On our gear measuring machine, a steel cup turns a shaft by gripping its finished journal with three M12 set screws, 120° apart. I need the piece that sits between each screw and the journal, so that the journal stays unmarked.

The journal is 130 mm in diameter and the cup's bore 190 mm, which leaves 30 mm radially. The screw comes through the cup's wall from outside, pointing at the axis, and its end can stand up to 18 mm inside the bore. The piece must stay on the screw when the work is lifted out.

The three together pass up to 50 N m to the shaft by friction. The air is dry and indoors. We need 24 a year.

Each shoe must pass 50 / (3 × 0.065) = 256 N round the journal. At a friction of 0.15 that takes a push of 1.7 kN, which an M12 screw gives easily.

Brass is softer than the steel journal, so the shoe takes the marks. C360 turns and taps cleanly, and the whole piece comes off the bar in one lathe job.

It is a plain cylinder, 20 mm in diameter and 22 mm long. That leaves 8 mm to the cup's bore, so it can be screwed on from inside once the set screw is through. The M12 thread is blind and 14 mm deep; the screw uses 10. The core drill goes 4 mm deeper and still leaves 2 mm of brass under its point, so steel never reaches the journal. Both ends have a 1 mm chamfer, which keeps a sharp rim off the work.

Medium-strength threadlocker fixes each shoe with 10 mm of the screw in it, and cures before the work goes in. The cup has the same M12 thread, so if the journal stopped a loose shoe from turning, the screw would only wind up to 4 mm further into it and not press. The locked shoe turns with the screw, against a drag on the journal of only about 0.15 × 1.7 kN × 4.5 mm = 1.15 N m. Even at a shear strength of 5 N/mm², the lock holds 5 N/mm² × π × 12 mm × 10 mm × 6 mm = 11 N m. To set it, the screw stands 18 mm inside the bore and the shoe is turned on until 8 mm is left behind it, which also keeps the threadlocker off the cup's thread.

CAD program (build123d, mm):

```python
"""Clamp shoe."""

import math
from typing import NamedTuple
from build123d import *

SHOE_L = 22
X = Vector(1, 0, 0)
Y = Vector(0, 1, 0)
HERE = [Location()]
CUT = Mode.SUBTRACT
FRONT = Plane((0, 0, 0), X, -Y)  # drawn in x and z
PITCH = {3: 0.5, 4: 0.7, 5: 0.8, 6: 1, 8: 1.25, 10: 1.5, 12: 1.75, 16: 2, 20: 2.5}


def tan(angle):
    return math.tan(math.radians(angle))


def rod(d, z0, z1, places=HERE, mode=Mode.ADD):
    with Locations(*[place * Pos(0, 0, (z0 + z1) / 2) for place in places]):
        Cylinder(d / 2, abs(z1 - z0), mode=mode)


def bore(d, z0, z1, places=HERE):
    rod(d, z0, z1, places, CUT)


def drilled(d, depth, places):
    """Blind holes down from each place, ending in the drill's point."""
    bore(d, -depth, 0, places)
    with Locations(*[place * Pos(0, 0, -depth) * Rot(180, 0, 0) for place in places]):
        Cone(d / 2, 0, d / 2 / tan(70), align=(Align.CENTER, Align.CENTER, Align.MIN), mode=CUT)


def outline(points, plane=Plane.XY):
    """A sketch through points; a third number rounds that corner."""
    with BuildSketch(plane) as sketch:
        Polygon(*[point[:2] for point in points], align=None)
        for u, v, radius in (point for point in points if len(point) == 3):
            fillet(sketch.vertices().sort_by_distance((u, v, 0))[0], radius)
    return sketch.sketch


def turned(points, mode=Mode.ADD):
    """A profile of (radius, z) revolved about z; a third number chamfers that corner."""
    corners = []
    for before, point, after in zip([points[-1], *points], points, [*points[1:], points[0]]):
        here = Vector(*point[:2])
        corners += [here + (Vector(*other[:2]) - here).normalized() * point[2] for other in (before, after)] if len(point) == 3 else [here]
    revolve(outline([(corner.X, corner.Y) for corner in corners], FRONT), Axis.Z, mode=mode)


class Screws(NamedTuple):
    """Like screws: each place is the face under a head, and grip is what lies between it and the thread."""

    d: int
    length: float
    grip: float
    places: list
    kind: str = "Screw"
    sunk: float = 0
    washer: float = 0

    def at(self, *frames):
        return self._replace(places=[where * place for where in frames for place in self.places])

    def inside(self, where):
        return self.at(where.inverse())

    def reach(self):
        return self.length + math.ceil(2 * PITCH[self.d])


def tap(*sets, through=None):
    """Tapped holes: through a wall of that thickness, or blind with the core drilled deeper."""
    for s in sets:
        bore(s.d, -s.grip - through if through else -s.reach(), -s.grip, s.places)
        if not through:
            drilled(round(s.d - PITCH[s.d] + 0.01, 1), math.ceil(2 * PITCH[s.d]), [place * Pos(0, 0, -s.reach()) for place in s.places])


with BuildPart() as part:  # spares the work's journal
    turned([(0, -SHOE_L), (10, -SHOE_L, 1), (10, 0, 1), (0, 0)])
    tap(Screws(12, 10, 0, HERE))  # threadlocker holds the screw 10 deep, so that the shoe turns with it

result = part.part
```
